This part is both the end of a 25 mm air cylinder and the adjustable end stop of its piston; 1,200 are needed a year, two per unit. Depths run inward from the body's end face: a 32 mm seat to 32 mm, a 31 mm seat to 40 mm, then M30 × 1 to 53 mm. The piston lands 3.2 mm deep at mid-setting, on a separate hard ring of 20 × 4.5 mm, with 785 N plus a blow; its seal then starts 3.2 mm behind its nose. The stop moves 0.58 mm either way and is locked by three M3 screws on a 17.8 mm radius, pushing on a loose 11.5 mm ring against the body with 3 kN in all. An M12 × 1 damping screw with a 10 mm sealed stem enters along the axis. Air at 8 bar arrives around the sleeve, and the next stop is 42 mm away.

Cylinder and stop are one turned piece, so the landing face moves with the thread and one turn shifts it 1 mm. The thread sits at the inner end, and lands of 30.95 and 31.95 mm guide the rest in the body's two seats.

Between the seals the outside drops to 28.6 mm to make an air room, leaving a 1.8 mm wall round the 25 mm bore. Four 2 mm inlets pierce it just ahead of the landed piston's seal. That section has about 137 mm², so 3 kN of preload gives 22 MPa. I choose 7075-T6 for the small threads, which are loosened at every resetting.

The 41 mm head carries the three lock screws and clears its neighbour by 1 mm. Its 21 mm boss has twelve flutes for a 19 mm ring spanner. Inside, a cone at 30° to the axis stops the damping screw and leads in its seal. Anodising protects the surface.

CAD program (CadQuery, mm):

```python
"""Stop sleeve. z runs outward along its axis; at mid-setting the body's end face lies at z = 62.2."""

import math
import cadquery as cq


def turn(profile):
    """Revolves a closed run of (diameter, z) about z."""
    return cq.Workplane("XZ").polyline([(d / 2, z) for d, z in profile]).close().revolve(360, (0, 0, 0), (0, 1, 0))


def band(inner, outer, z0, z1):
    return [(inner, z0), (outer, z0), (outer, z1), (inner, z1)]


BORE = 25
EDGE = 0.4
SLEEVE_THREAD, SLEEVE_START, SLEEVE_STEP = 30, 11, 23  # M30 x 1
SLEEVE_SEAT = 31
OUTER_SEAT = 32
SLEEVE_LAND, OUTER_LAND, SLEEVE_WAIST = SLEEVE_SEAT - 0.05, OUTER_SEAT - 0.05, 28.6
INNER_SEAL_Z, OUTER_SEAL_Z, RING_ROOM = 26, 60, (29.5, 58)
STOP_FACE = 59
SLEEVE_FLOOR = 60.5
STOP_RING_D = 20
STOP_RING_HEIGHT = 4.5
DIAL_D, HEAD_Z, BOSS_Z, BOSS_END, BOSS_D = 41, 74.5, 80, 87, 21
FLUTES, FLUTE_D, FLUTE_DEPTH = 12, 6, 0.9  # the boss takes a 19 mm twelve-point ring spanner
LOCKS = 3
LOCK_RADIUS = 17.8
LOCK_THREAD, LOCK_LEAD = 3, 0.2
SCREW_THREAD, SCREW_PITCH, SCREW_LENGTH, SCREW_LEAD = 12, 1, 12.5, 0.3
SCREW_CORE = SCREW_THREAD - SCREW_PITCH
SCREW_STEM = 10
SCREW_SEAT_Z, SCREW_SEAT_ANGLE = 71.5, 30  # the seat is also the lead-in of the seal
AIR_INLET_D, AIR_INLET_Z = 2, RING_ROOM[1] - 1.1  # just beyond the piston's seal


def screw_seat(d):
    """The point of the stop screw's conical seat at this diameter."""
    return d, SCREW_SEAT_Z + (d - SCREW_STEM) / 2 / math.tan(math.radians(SCREW_SEAT_ANGLE))


SLEEVE_NOSE = [(SLEEVE_THREAD - 1.6, SLEEVE_START), (SLEEVE_THREAD, SLEEVE_START + 0.8), (SLEEVE_THREAD, SLEEVE_STEP), (SLEEVE_LAND, SLEEVE_STEP)]
SLEEVE_MOUTH = [(BORE, SLEEVE_START + 1.5), (BORE + 1, SLEEVE_START)]
SLEEVE_GROOVES = [(SLEEVE_WAIST, SLEEVE_STEP - 2, SLEEVE_STEP), (SLEEVE_WAIST, INNER_SEAL_Z - 1, INNER_SEAL_Z + 1)]
STOP_OUTSIDE = [*SLEEVE_NOSE, (SLEEVE_LAND, RING_ROOM[1]), (OUTER_LAND, RING_ROOM[1] + 0.5), (OUTER_LAND, HEAD_Z), (DIAL_D - 0.8, HEAD_Z), (DIAL_D, HEAD_Z + 0.4), (DIAL_D, BOSS_Z - 1), (DIAL_D - 2, BOSS_Z),
                (BOSS_D, BOSS_Z), (BOSS_D, BOSS_END - 0.8), (BOSS_D - 1.6, BOSS_END)]
STOP_INSIDE = [(SCREW_STEM, STOP_FACE + STOP_RING_HEIGHT), (STOP_RING_D, STOP_FACE + STOP_RING_HEIGHT), (STOP_RING_D, SLEEVE_FLOOR + EDGE),
               (STOP_RING_D + 2 * EDGE, SLEEVE_FLOOR), (BORE, SLEEVE_FLOOR), *SLEEVE_MOUTH]
STOP_GROOVES = [*SLEEVE_GROOVES, (SLEEVE_WAIST, *RING_ROOM), (OUTER_SEAT - 2.4, OUTER_SEAL_Z - 1, OUTER_SEAL_Z + 1)]
STOP_CORE = [(SCREW_THREAD + 2 * SCREW_LEAD, BOSS_END), (SCREW_THREAD, BOSS_END - SCREW_LEAD), (SCREW_THREAD, BOSS_END - SCREW_LENGTH),
             (SCREW_CORE, BOSS_END - SCREW_LENGTH), screw_seat(SCREW_CORE), screw_seat(SCREW_STEM)]
FLUTE_RADIUS = (BOSS_D + FLUTE_D) / 2 - FLUTE_DEPTH

sleeve = turn(STOP_OUTSIDE + STOP_CORE + STOP_INSIDE)
for d, z0, z1 in STOP_GROOVES:
    sleeve = sleeve.cut(turn(band(d, DIAL_D, z0, z1)))

# Spanner flutes and lock screw holes, both from the dial's face
dial_face = cq.Workplane("XY", origin=(0, 0, BOSS_Z))
sleeve = (
    sleeve.copyWorkplane(dial_face)
    .polarArray(FLUTE_RADIUS, 0, 360, FLUTES)
    .circle(FLUTE_D / 2)
    .cutBlind(BOSS_END - BOSS_Z)
)
sleeve = (
    sleeve.copyWorkplane(dial_face)
    .polarArray(LOCK_RADIUS, 0, 360, LOCKS)
    .cskHole(LOCK_THREAD, LOCK_THREAD + 2 * LOCK_LEAD, 90)
)

# Air inlets, two straight across the bore
for plane in ("YZ", "XZ"):
    sleeve = sleeve.cut(
        cq.Workplane(plane, origin=(0, 0, AIR_INLET_Z)).circle(AIR_INLET_D / 2).extrude(DIAL_D / 2, both=True)
    )

result = sleeve
```
